The closing spring of a circuit breaker stands on a 16 mm cross pin between two upright cheeks, and this is the cheek, needed 800 times a year. The pin lies 59 mm above a steel beam 80 mm wide and 30 mm behind the beam's front edge; between the cheeks a 16 mm tang swings about 5° forward and back, and the flat underside of its spring seat stays 22 mm from the pin's axis. The spring presses down with 2460 to 4780 N, about 3670 N at the widest swing, shared by both cheeks, while a drive plate 34 mm to the left of the tang's middle and a sliding rod 23 mm to its right limit the room.

The spring only ever pushes, so the cheek is a short column under a pin. It is laser cut from 8 mm S235, 36 mm wide, and welded to the beam. At full charge the pin presses on it with 4780 / 2 / (16 × 8) = 19 MPa.

The swing adds a small side force: 3670 × sin 5.1° / 2 = 163 N, 59 mm above the beam. The 36 mm width lies in the direction of the swing, so this bends the foot by only 163 × 59 / 1728 = 5.6 MPa.

The top is rounded to 18 mm about the pin, which leaves 4 mm under the spring seat at every angle. The hole is 16.2 mm, so that the pin goes in freely. Each pair is drilled in line after welding, since heat would pull two finished holes out of line.

The model, in CadQuery:

```python
"""Closing anchor."""

import cadquery as cq

LOOSE = {d: d + 0.2 for d in (6, 8, 10, 12, 14, 16, 20, 25)}  # holes and slots in which a pin runs freely
FLOOR_Z = 31
BEAM_H = 30
BEAM_TOP = FLOOR_Z + BEAM_H
ANCHOR_R = 18
CAM = cq.Vector(170, 515)
CRANK_THROW = 35
ANCHOR_D = 16
ANCHOR_T = 8
CLOSING_PIN = CAM + cq.Vector(0, CRANK_THROW)
CLOSING_SPRING = (10, 64, 19.5, 404, 330)  # 2460 N, 4780 N charged: 252 J, at 430 to 830 MPa in shot-peened silicon-chrome wire
FOOT_SEAT = 30
CLOSING_SEAT = 70
CLOSING_ANCHOR = CLOSING_PIN - cq.Vector(0, CLOSING_SEAT + CLOSING_SPRING[4] + FOOT_SEAT)

anchor = CLOSING_ANCHOR

result = (
    cq.Workplane("YZ")
    .circle(LOOSE[ANCHOR_D] / 2)
    .moveTo(ANCHOR_R, 0)
    .threePointArc((0, ANCHOR_R), (-ANCHOR_R, 0))
    .lineTo(-ANCHOR_R, BEAM_TOP - anchor.y)
    .lineTo(ANCHOR_R, BEAM_TOP - anchor.y)
    .close()
    .extrude(ANCHOR_T)
)
```
